- The rotor of a floor-drying blower, turning at 1,600 rpm for days. It draws air from above and throws it outward; a separate shroud closes its blades.
- Datum: the axis, and the motor's top face.
- Motor: 120 mm across, 84 mm long, with a 40 mm bearing seat 6 mm proud. It should take up as little extra height as possible.
- Motor bolts: heads at 72 mm radius reach up to -60 mm. Other fixed screws outside them reach -63 mm.
- Steel bush: 22 mm across, from +14 to +42 mm, with a 4 mm groove. It passes 1.9 N m.
- Shroud: its underside is a cone, +35 mm at 157 mm radius, rising inward at 17° to an eye of 117 mm radius. A lip at its rim, 157 mm in radius inside, hangs 3 mm lower and is centred by the blades' tips.
- Inlet throat: 226 mm outside, ends at +50 mm.
- Duct: 172 mm from the axis at its nearest.
- The motor needs cooling air. 20,000 a year.

To save height, the back plate rises into a dome over the motor. The plate's underside lies at -59 mm, 4 mm above the outer screws, and the wheel is 318 mm across.

PP with 30% glass is injection moulded round the bush. The hub grips the bush over 24 mm, fills its groove, and is tied to the dome by six ribs. On a smooth bush with a round groove, only shrinkage would carry the 1.9 N m. That takes a pressure of 0.6 MPa at a friction of 0.2, which warm PP may lose as it creeps. So the bush's designer is asked for a straight knurl of 1 mm pitch, 0.5 mm deep, from +19 to +42 mm, with its crests at 22 mm. The plastic fills it, and its 69 teeth carry the torque at 0.3 MPa without help from shrinkage. Below the knurl the bush stays plain, so that the tool seals on it. The model shows the bore at the crests, without the teeth.

Eleven backward-curved blades keep the motor's load in check at a free outlet. They are moulded 92 mm high at the rim, and are 91 mm once welded. They stand straight along the pull and thicken from 2 mm at the top to nearly 4 mm at the root, so the tool opens without side cores. Their top edges follow the shroud's cone for welding, but 1 mm above it, because the hot plate melts that much. Edges cut to the cone itself would leave nothing to melt by the time the shroud is down at its height.

The leading edges lean back, to clear the throat and end under the shroud.

Six windows in the dome's shoulder draw air up along the motor. Pins of the core form them along the same pull.

The model, in CadQuery:

```python
"""Wheel. z = 0 lies 16 mm above the motor's top face; the ring is the shroud."""

from math import atan2, cos, degrees, hypot, radians, sin, tan
import cadquery as cq


def polar(r, angle):
    return r * cos(radians(angle)), r * sin(radians(angle))


WALL = 3
DRAFT = 1
RIB_DRAFT = 0.5
WHEEL_R, PLATE, DOME_TOP, DOME_R = 159, -75, 26, 45
HOOD_R, HOOD_TOP, HOOD_FOOT = 67, -20, 80  # the step over the motor
BLADES, BLADE_IN, BLADE_WRAP, BLADE_R, BLADE_T = 11, 94, 44, 205, 2
BLADE_TOP, BLADE_ROOT, RAKE = 33, 1, 0.4  # the leading edge leans back by this share of the blade, to end under the ring
RING_RIM, RING_SLOPE, RING_LIP, EYE_R, EYE_TOP, EYE_BEND = 19, 17, 2, 117, 43, 14
MELT = 1  # the hot plate takes this off the blades' top edges
HUB_D, HUB_L, SPOKES = 29, 24, 6
AIRWAY_R, AIRWAY_W, AIRWAY_ARC = 57, 12, 30  # windows in the hood, which draw air along the motor
BUSH_D, BUSH_L, GROOVE_D, GROOVE_W, CHAMFER = 22, 28, 19, 4, 0.5
SHOULDER, GROOVE = DOME_TOP - BUSH_L, DOME_TOP - HUB_L / 2


def rounded(*corners):
    """A face through corners (x, y, radius)."""
    outline = cq.Wire.makePolygon([cq.Vector(x, y, 0) for x, y, _ in corners], close=True)
    face = cq.Sketch().face(outline)
    for x, y, radius in corners:
        if radius:
            face = face.reset().vertices(cq.selectors.NearestToPointSelector((x, y, 0))).fillet(radius)
    return face.reset()


def turned(*corners):
    """A body of revolution through corners (r, z, radius)."""
    return cq.Workplane("XZ").placeSketch(rounded(*corners)).revolve(360, (0, 0, 0), (0, 1, 0))


def drafted_slot(r, arc, width, start, end, angle, neutral):
    """A slot along an arc about the origin, anticlockwise from +x, which narrows by angle from start to end and has its width at neutral."""
    w0, w1 = [width / 2 + (neutral - z) * tan(radians(angle)) for z in (start, end)]
    bar = (
        cq.Workplane("XZ")
        .polyline([(r - w0, start), (r + w0, start), (r + w1, end), (r - w1, end)])
        .close()
        .revolve(arc, (0, 0, 0), (0, 1, 0))
    )
    # half-round ends
    first = (
        cq.Workplane("XZ")
        .polyline([(r, start), (r - w0, start), (r - w1, end), (r, end)])
        .close()
        .revolve(180, (r, 0, 0), (r, 1, 0))
    )
    last = (
        cq.Workplane("XZ")
        .polyline([(r, start), (r + w0, start), (r + w1, end), (r, end)])
        .close()
        .revolve(180, (r, 0, 0), (r, 1, 0))
        .rotate((0, 0, 0), (0, 0, 1), arc)
    )
    return bar.union(first).union(last)


def under_ring(r):
    """(r, z) on the cone where the wheel ring lies, and where the blades end once welded."""
    return r, RING_RIM + (WHEEL_R - RING_LIP - r) * tan(radians(RING_SLOPE))


def dome(t):
    """Back plate and dome as a solid, t under their face."""
    return turned((0, PLATE - 9, 0), (WHEEL_R + t, PLATE - 9, 0), (WHEEL_R + t, PLATE + WALL - t, 0), (HOOD_FOOT - 0.8 * t, PLATE + WALL - t, 8 + t),
                  (HOOD_R - 0.9 * t, HOOD_TOP - t / 2, 20 - t), (DOME_R + 3 - 0.9 * t, -t / 2, 8 + t), (DOME_R - 0.9 * t, DOME_TOP - t, 18 - t), (0, DOME_TOP - t, 0))


def bush_blank():
    """The bush at the crests of its knurl; the teeth, which the plastic fills, aren't drawn."""
    r = BUSH_D / 2
    return turned((0, SHOULDER, 0), (r - CHAMFER, SHOULDER, 0), (r, SHOULDER + CHAMFER, 0), (r, GROOVE - GROOVE_W / 2, 0), (GROOVE_D / 2, GROOVE - GROOVE_W / 2, 0),
                  (GROOVE_D / 2, GROOVE + GROOVE_W / 2, 0), (r, GROOVE + GROOVE_W / 2, 0), (r, DOME_TOP, 0), (0, DOME_TOP, 0))


def camber():
    """The middle line of a blade, which trails the anticlockwise turn; its tip centres the ring by the lip."""
    tip = polar(WHEEL_R - RING_LIP - BLADE_T / 2 - 0.13, -BLADE_WRAP)
    return cq.Workplane("XY").moveTo(BLADE_IN, 0).radiusArc(tip, BLADE_R).val()


def leading_edge(line):
    """A frame halfway up the leading edge: x runs up it, and z points into the blade."""
    foot, top, at = [
        line.positionAt(0.01 + RAKE * k) + cq.Vector(0, 0, PLATE + WALL + k * (BLADE_TOP - PLATE - WALL))
        for k in (0, 1, 0.5)
    ]
    across = line.tangentAt(RAKE * 0.5).cross(cq.Vector(0, 0, 1))
    into = (top - foot).cross(across)
    return cq.Plane(origin=at, xDir=across.cross(into), normal=into)


def make_blade():
    line = camber()
    centre = line.arcCenter()
    tip = line.positionAt(1) - centre
    blade = (
        drafted_slot(BLADE_R, degrees(line.Length() / BLADE_R), BLADE_T, PLATE + 1, BLADE_TOP, RIB_DRAFT, neutral=BLADE_TOP)
        .rotate((0, 0, 0), (0, 0, 1), degrees(atan2(tip.y, tip.x)))
        .translate((centre.x, centre.y, 0))
    )
    return blade.intersect(cq.Workplane(leading_edge(line)).rect(400, 400).extrude(400))


def make_hub():
    root = HUB_D / 2 + HUB_L * tan(radians(RIB_DRAFT))
    hub = turned((0, DOME_TOP - HUB_L, 0), (HUB_D / 2, DOME_TOP - HUB_L, 0), (root, DOME_TOP, 0), (0, DOME_TOP, 0))
    x0, x1 = HUB_D / 2 - 2, DOME_R + 15
    spoke = (
        cq.Workplane("XY", origin=(0, 0, DOME_TOP))
        .moveTo((x0 + x1) / 2, 0)
        .rect(x1 - x0, 2)
        .extrude(-18, taper=RIB_DRAFT)
    )
    for k in range(SPOKES):
        hub = hub.union(spoke.rotate((0, 0, 0), (0, 0, 1), 360 / SPOKES * k))
    return hub.intersect(dome(WALL / 2))


def make_wheel():
    wheel = dome(0)
    blade = make_blade()
    for k in range(BLADES):
        wheel = wheel.union(blade.rotate((0, 0, 0), (0, 0, 1), 360 / BLADES * k))

    # blade roots on the back plate
    wheel = (
        wheel.edges()
        .filter(lambda e: abs(e.Center().z - PLATE - WALL) < 0.01 and hypot(e.Center().x, e.Center().y) > HOOD_FOOT)
        .fillet(BLADE_ROOT)
    )

    wheel = wheel.cut(dome(WALL))
    airway = drafted_slot(AIRWAY_R, AIRWAY_ARC, AIRWAY_W, HOOD_TOP - 9, 3, 2 * DRAFT, neutral=HOOD_TOP / 2)
    for k in range(SPOKES):
        wheel = wheel.cut(airway.rotate((0, 0, 0), (0, 0, 1), 360 / SPOKES * (k + 0.5) - AIRWAY_ARC / 2))

    wheel = wheel.union(make_hub()).cut(bush_blank())
    # the blades' top edges, as moulded
    ring_room = turned((*under_ring(EYE_R + 0.1), EYE_BEND), (*under_ring(WHEEL_R), 0), (WHEEL_R, EYE_TOP, 0), (EYE_R, EYE_TOP, 0))
    return wheel.cut(ring_room.translate((0, 0, MELT)))


result = make_wheel()
```
